Design the exhaust tube that carries spent gas from a furnace spool to its pump flange. All distances run outwards from the spool's axis, along the port.

The tube enters a 76.5 mm round seat through the spool's wall, whose bore is 211 mm. Nothing may stand into that bore, since a wafer boat passes there. At the outer end the pump flange has a 76.7 mm socket with its floor at 267 mm. Gas needs a clear way of at least 65 mm.

The pump line hangs 200 N across the port at 273 mm and pushes inwards with 650 N under vacuum. Atmosphere acts outside. Expect silane, phosphine and hydrogen, and up to 150 °C. Both ends must be joined leak tight from the vacuum side. We build 60 a year.

A stock tube does this job: 304L, 76.1 x 1.6 mm to ISO 1127. It leaves 0.2 mm a side in the spool's seat and a 72.9 mm bore for the gas.

The tube is sawn and both ends are milled. The outer end is square and stops at 267 mm, on the socket's floor. The inner end is a saddle of 105.5 mm radius, so it lies flush with the spool's bore all round. The boat's way stays clear, and the welder can follow one continuous edge from inside.

The thin wall is strong enough. The line's weight acts up to 175 mm from the inner weld, giving 200 x 175/6,830 = 5.1 MPa in bending. The inward push adds 650/375 = 1.7 MPa. Yield is about 130 MPa at 150 °C, though the weld at the spool's thin wall will see more than the tube itself.

CAD program (CadQuery, mm):

```python
"""Port tube. Along +X from the spool's axis; it is set through the barrel's wall."""

import cadquery as cq

HEIGHT = 95  # seal face to seal face
BORE = 211
LEDGE = 6.5  # each seal face to the barrel's end
BARREL_L = HEIGHT - 2 * LEDGE
TUBE_D, TUBE_WALL = 76.1, 1.6
TUBE_BORE = TUBE_D - 2 * TUBE_WALL
PORT_X = 273  # spool axis to port face
PORT_T = 12
PORT_SOCKET = 6
TUBE_END = PORT_X - PORT_T + PORT_SOCKET

barrel_bore = cq.Workplane("XY").cylinder(BARREL_L, BORE / 2)

tube = (
    cq.Workplane("YZ")
    .circle(TUBE_D / 2)
    .circle(TUBE_BORE / 2)
    .extrude(TUBE_END)
    .cut(barrel_bore)  # coped flush with the barrel's bore
)

result = tube
```
